A seam at the elbow of a robot arm is held by a split metal ring with screw pockets and two gaps, and these must be covered against dust, splashes, traces of oil from the joints and fingers to IP54. Measured from the seam's middle, the ring is 93 mm across and 12 mm wide, the link shoulders stand 6.5 mm to either side and are 96 mm across, and one of them has a 0.4 mm chamfer at its edge. The seam doesn't turn, the cover must come off by hand for service and pass over a shoulder, it should lie flush, and 3,000 are needed a year.

A closed rubber ring covers pockets and gaps without a fastener, and can be pulled off by hand. I compression mould it in NBR, which stands oil from the joints.

Its free bore is 91.5 mm. On the 93 mm ring it is stretched by 1.6%, which holds it down; passing over a 96 mm shoulder stretches it by 4.9%, easy for rubber. In place its outside lies at 96 mm, flush with the links. For this the whole section, and not the bore alone, is moulded 0.75 mm further in than it lies on the ring, which gives a free outside of 94.5 mm and a wall of 1.5 mm. A free outside of 96 mm would make the wall 2.25 mm, and the band would come to 97.4 mm in place and stand 0.7 mm proud.

The body is 13 mm wide and fills the space between the shoulders. A small lip on each edge stands 0.4 mm further out and is pressed back when fitted, so the seal doesn't depend on the width of the whole band. The lips' tips lie at 94 to 94.6 mm diameter in place, inside the chamfer, which begins at 95.2 mm, so both meet a flat face. Moulded 0.75 mm further out, they would come to 95.5 to 96 mm, and one would land on the chamfer.

CAD program (CadQuery, mm):

```python
"""Elbow band."""

import cadquery as cq

BAND_T = 1.5
BAND_STRETCH = 0.75  # on the radius, from free to fitted
BAND_LIP = 0.4  # seals on the shoulder at each edge
SEAM_HALF = 6.5
ELBOW_R = 48


def band_edge(r, width, side):
    """One edge with its sealing lip, from the bore outward. A band is drawn free, as it is moulded; r is its outside in place."""
    return [(r - BAND_STRETCH - inward, side * (width / 2 + out)) for inward, out in ((BAND_T, 0), (1.3, 0), (1, BAND_LIP), (0.7, BAND_LIP), (0.4, 0), (0, 0))]


r = ELBOW_R
width = 2 * SEAM_HALF

result = (
    cq.Workplane("XZ")
    .polyline(band_edge(r, width, -1) + band_edge(r, width, 1)[::-1])
    .close()
    .revolve(360, (0, 0, 0), (0, 1, 0))
)
```
